- Rear seat for two nested recoil springs in a track tensioner. It passes their force to a central guide.
- Datum: the face on which the outer spring ends; forward is toward the springs.
- Outer spring: 150 mm across, bore 86 ±1.5. 55 kN as fitted, 83 kN at full recoil.
- Inner spring: 82 mm across, bore 48, ending 14 mm forward of the datum. 15.5 and 23 kN.
- Guide: a 48.06 mm land from 14 mm forward to 4.5 mm behind the datum, then a head of 58 mm, 8 thick. The plunger behind must touch the head only.
- Way in and out: a round gap of 156 mm.
- Quantity: 300 a year.

The two springs end at different depths, so the seat is a stepped disc. A 150 mm flange, 12 thick, takes the outer spring. An 84 mm boss, 14 high, centres that spring and carries the inner one on its end.

The 48 mm bore is a press fit on the guide's land, which keeps the seat square. Behind it a 59 mm recess, 7.5 deep, takes the guide's head. The head is 8 thick and stands 0.5 mm proud, so the plunger cannot touch this plate.

The recess's edge is the weak place, with 18.5 mm of metal left. At full recoil both springs bend it with about 2.5 kN m round the circle, roughly 240 MPa as a plain strip. Normalised C45 of this size yields at about 275, and the closed ring is stiffer than a strip. It is turned from a sawn slug in two set-ups.

The part in build123d (millimetres):

```python
"""Reaction plate. The springs' rear seat; z = 0 bears on the outer one."""

from build123d import *

SPRING_D = 150
DISC_T = 12
BOSS_D = 84
BOSS_L = 14
GUIDE_HEAD_D = 58
GUIDE_HEAD_L = 8
GUIDE_PROUD = 0.5
GUIDE_SEAT_D = 48


def outline(*corners):
    """A face through corners (x, y), or (x, y, radius) where the corner is rounded."""
    with BuildSketch(mode=Mode.PRIVATE) as face:
        with BuildLine():
            Polyline(*[c[:2] for c in corners], close=True)
        make_face()
        for x, y, radius in [c for c in corners if len(c) == 3]:
            fillet(face.vertices().sort_by_distance((x, y, 0))[0], radius)
    return face.sketch


def turned(*corners):
    """A solid of revolution about z through corners (radius, z)."""
    with BuildPart(mode=Mode.PRIVATE) as part:
        revolve(Plane.XZ * outline(*corners), Axis.Z)
    return part.part


def spring_seat(z, way):
    """A disc from its back at z, with the boss that centres the outer spring and carries the inner one."""
    r, boss = SPRING_D / 2, BOSS_D / 2
    return [(x, z + way * h) for x, h in ((r - 1, 0), (r, 1), (r, DISC_T), (boss, DISC_T), (boss, DISC_T + BOSS_L - 1.5), (boss - 1.5, DISC_T + BOSS_L))]


def reaction_plate_bore():
    r, head, floor = GUIDE_SEAT_D / 2, GUIDE_HEAD_D / 2 + 0.5, DISC_T + GUIDE_PROUD - GUIDE_HEAD_L
    return [(r, -BOSS_L), (r, floor - 0.5), (r + 0.5, floor), (head, floor), (head, DISC_T)]


result = turned(*spring_seat(DISC_T, -1), *reaction_plate_bore())
```
